Front housing of a ring light that also carries a plug-in camera on a sewer crawler. Zero is its joint with a steel back plate; distances run forward.

- Back plate: 136 mm across, with a 117.9 mm spigot up to 1.5 and eight M3 screws on a 128.6 mm circle, reaching in 5.5. A collar on it, 46.4 to 53.5 mm across, ends at 8.45 and must be sealed, so the LEDs stay dry with the camera off.
- Eight LED lenses, 15.7 mm across, on a 102 mm circle, end at 22. Glass discs of 24.8 x 2 cover them.
- Camera: barrel 45.96 mm, with an O-ring 2.5 mm behind its flange. The flange, 52 on a 49 mm neck with a 15 degree back, meets this part at 43.5 and is held by a split clamp. It is pushed in by hand.
- Camera weight 21 N; water to 100 m.
- One per crawler, 120 a year.

It is a round body with a ring of holes, so I turn it from 6061 and mill the windows. Aluminium keeps weight down at the end of the lift.

The LED room is 118 mm across and 8.5 deep. Above it stand 17 mm of metal, bored 15.8 mm for each lens. The windows lie in 25 mm recesses, 3.5 deep, so the 2 mm glass sits 1.5 below the face. One face groove seals the rim. A second, 50.5 mm across in the room's roof, seals the collar.

A cone leads up to the camera's flange, which copies its mate. The 46 mm bore opens to 54 between 11.5 and 34.5. Without this space the barrel would squeeze its trapped air to almost nothing. The seal's last 2 mm displace 3.3 cm³ into 14.4, about 0.23 bar, which pushes back with 38 N.

The part in CadQuery (millimetres):

```python
"""Ring body. The joint with the back plate, zero in the brief, is at z = 12.5 here; z runs forward."""

from math import hypot, radians, tan
import cadquery as cq

PITCH = {2: 0.4, 2.5: 0.45, 3: 0.5, 4: 0.7, 5: 0.8, 6: 1.0}  # ISO 261, coarse
DRILL_POINT = 140
EDGE_BREAK = 0.3  # on the cut edges that a hand or a cable meets
GROOVE_W = 2
GROOVE_DEPTH = 1.15
SEAL_LAND = 2.6  # from an opening to the middle of its groove; the rim's groove lies 0.6 nearer
NOSE_L = 5
CAMERA_FLANGE = (49, 52)
FLANGE_T = 2.5
FLANGE_SLOPE = 15
RING_D, RING_BACK, RING_SEAM, RING_FACE, RING_NOSE, RING_EDGE = 136, 8, 12.5, 38, 56, 4
RING_HUB_R, RING_BLEND, LEDS, LED_R, WINDOW_D, WINDOW_SEAT = (37, 31), 2, 8, 51, 25, 34.5
RING_ROOM_D = 118
RING_ROOM = 21
OPTIC_D = 16
RING_SCREW_R = 64.3
COLLAR_SEAL_D = 50.5
AIR_ROOM_D, AIR_ROOM_Z = 54, (24, 47)  # keeps the air that the camera's barrel traps below 45 N
BARREL_D = 46


def tapped_hole(thread, screw_depth):
    """A blind thread for a screw that goes in by this much, with room for the tap."""
    pitch = PITCH[thread]
    thread_r, drill_r = thread / 2, (thread - pitch) / 2
    thread_end, drill_end = screw_depth + 1.6 * pitch, screw_depth + 3.4 * pitch
    tip = drill_end + drill_r / tan(radians(DRILL_POINT / 2))
    return (
        cq.Workplane("XZ")
        .polyline([(0, 0), (thread_r, 0), (thread_r, thread_end), (drill_r, thread_end), (drill_r, drill_end), (0, tip)])
        .close()
        .revolve(360, (0, 0, 0), (0, 1, 0))
        .val()
    )


def groove(radius, z):
    """An O-ring's face groove, cut upwards from z."""
    return (
        cq.Workplane("XY", origin=(0, 0, z))
        .circle(radius + GROOVE_W / 2)
        .circle(radius - GROOVE_W / 2)
        .extrude(GROOVE_DEPTH)
    )


PLUG_SHOULDER = NOSE_L + 0.5
HUB_TOP = RING_NOSE - PLUG_SHOULDER
HUB_RUN, HUB_RISE = RING_HUB_R[0] - RING_HUB_R[1], HUB_TOP - RING_FACE
HUB_BREAK = EDGE_BREAK / hypot(HUB_RUN, HUB_RISE)
NECK_R, RIM_R = CAMERA_FLANGE[0] / 2, CAMERA_FLANGE[1] / 2
RIM_BACK = RING_NOSE - FLANGE_T + (RIM_R - NECK_R) * tan(radians(FLANGE_SLOPE))

# The half section (radius, height)
RING_BODY = [
    (RING_ROOM_D / 2, RING_SEAM + 0.3),
    (RING_ROOM_D / 2 + 0.3, RING_SEAM),
    (RING_D / 2 - 0.4, RING_SEAM),
    (RING_D / 2, RING_SEAM + 0.4),
    (RING_D / 2, RING_FACE),
    (RING_HUB_R[0], RING_FACE),
    (RING_HUB_R[1] + HUB_RUN * HUB_BREAK, HUB_TOP - HUB_RISE * HUB_BREAK),
    (RING_HUB_R[1] - EDGE_BREAK, HUB_TOP),
    (NECK_R, HUB_TOP),
    (NECK_R, RING_NOSE - FLANGE_T),
    (RIM_R, RIM_BACK),
    (RIM_R, RING_NOSE - 0.3),
    (RIM_R - 0.3, RING_NOSE),
    (BARREL_D / 2 + 0.6, RING_NOSE),
    (BARREL_D / 2, RING_NOSE - 0.6),
    (BARREL_D / 2, AIR_ROOM_Z[1]),
    (AIR_ROOM_D / 2, AIR_ROOM_Z[1]),
    (AIR_ROOM_D / 2, AIR_ROOM_Z[0]),
    (BARREL_D / 2, AIR_ROOM_Z[0]),
    (BARREL_D / 2, RING_ROOM),
    (RING_ROOM_D / 2, RING_ROOM),
]

body = cq.Workplane("XZ").polyline(RING_BODY).close().revolve(360, (0, 0, 0), (0, 1, 0))

# The rim and the foot of the hub, both circles in the ring's face
face_circles = cq.selectors.BoxSelector((-1, -1, RING_FACE - 0.1), (1, 1, RING_FACE + 0.1))
body = body.edges(face_circles).edges(cq.selectors.RadiusNthSelector(-1)).fillet(RING_EDGE)
body = body.edges(face_circles).edges(cq.selectors.RadiusNthSelector(0)).fillet(RING_BLEND)

# Windows
body = (
    body.copyWorkplane(cq.Workplane("XY", origin=(0, 0, RING_FACE)))
    .polarArray(LED_R, 0, 360, LEDS)
    .cboreHole(OPTIC_D - 0.2, WINDOW_D, RING_FACE - WINDOW_SEAT)
)

# Seals
body = body.cut(groove(RING_ROOM_D / 2 + SEAL_LAND - 0.6, RING_SEAM))
body = body.cut(groove(COLLAR_SEAL_D / 2, RING_ROOM))

# Screws from the back plate
screw_hole = tapped_hole(3, 10 - RING_SEAM + RING_BACK)
screw_holes = (
    cq.Workplane("XY", origin=(0, 0, RING_SEAM))
    .polarArray(RING_SCREW_R, 180 / LEDS, 360, LEDS)
    .eachpoint(lambda loc: screw_hole.moved(loc), True)
)
body = body.cut(screw_holes)

result = body
```
